An acrylic hood is held to two steel side walls by four M4 button-head screws, two in each, and plain screws would crack it. The part wanted here goes between screw and acrylic, so that the clamping force misses the plastic and the hood can still creep about with temperature.

The hood's end is 8 mm thick and has 6.5 mm holes. It moves by up to 0.2 mm either way. Behind it is the wall, 2 mm steel with a 5.4 mm hole and an M4 nut pressed in from the far side. The screw's head is 7.6 mm across, and it is tightened to 500 N at most.

The hood comes off for repairs, so the part must go in by hand from outside. Water and solvent reach it. 800 a year.

A flanged sleeve carries the screw's force straight to the wall. It is turned from stainless 303, which cuts freely and stands the wet.

The barrel is 6 mm outside, so the hood has 0.25 mm all round for its 0.2 mm of movement. It is 9.6 mm long under the flange, so that the acrylic is kept but not squeezed. Extruded sheet sold as 8 mm may be 5% thicker, 8.4 mm, and cast sheet 0.4 mm and a tenth thicker, 9.2 mm; on a barrel of 8.3 mm the flange would press on either. Here the thickest sheet still has 9.6 - 9.2 = 0.4 mm, or 0.28 mm once the tip has sunk 0.12 mm into its seat. On a true 8 mm the gap is 1.5 mm, but the hood can't slide that far: its two ends have the walls between them. An M4 x 16 screw reaches 16 - 10.6 = 5.4 mm past the sleeve, enough for the wall and a nut that stands 2 mm behind it. The flange, 12 x 1 mm, covers the 6.5 mm hole and stops the hood from coming off over the sleeve. The bore is 4.2 mm.

A 0.3 mm chamfer at the tip helps the sleeve into the hole. It is also the seat, because the wall's hole is 5.4 mm and the tip is 5.4 across. At some 250 MPa the steel lets it sink until 500 / 250 = 2 mm² bear: a ring 2 / (π x 5.4) = 0.12 mm wide and, at 45°, as deep. About 0.18 of the 0.3 mm remains; a screw pulled much harder would use that up.

The part in CadQuery (millimetres):

```python
"""Hood sleeve. Takes the screw's force to the side wall, and leaves the acrylic room to move."""

import cadquery as cq

END_T = 8
SLEEVE = (6, 4.2, END_T + 1.6)  # outside, bore and length; cast sheet sold as 8 may be 9.2 thick
SLEEVE_FLANGE = (12, 1)

(outside, inside, long), (wide, thick) = SLEEVE, SLEEVE_FLANGE
sleeve = (
    cq.Workplane("XZ")
    .polyline([
        (inside / 2, 0),
        (outside / 2 - 0.3, 0),
        (outside / 2, 0.3),
        (outside / 2, long),
        (wide / 2, long),
        (wide / 2, long + thick),
        (inside / 2, long + thick),
    ])
    .close()
    .revolve(360, (0, 0, 0), (0, 1, 0))
)

result = sleeve
```
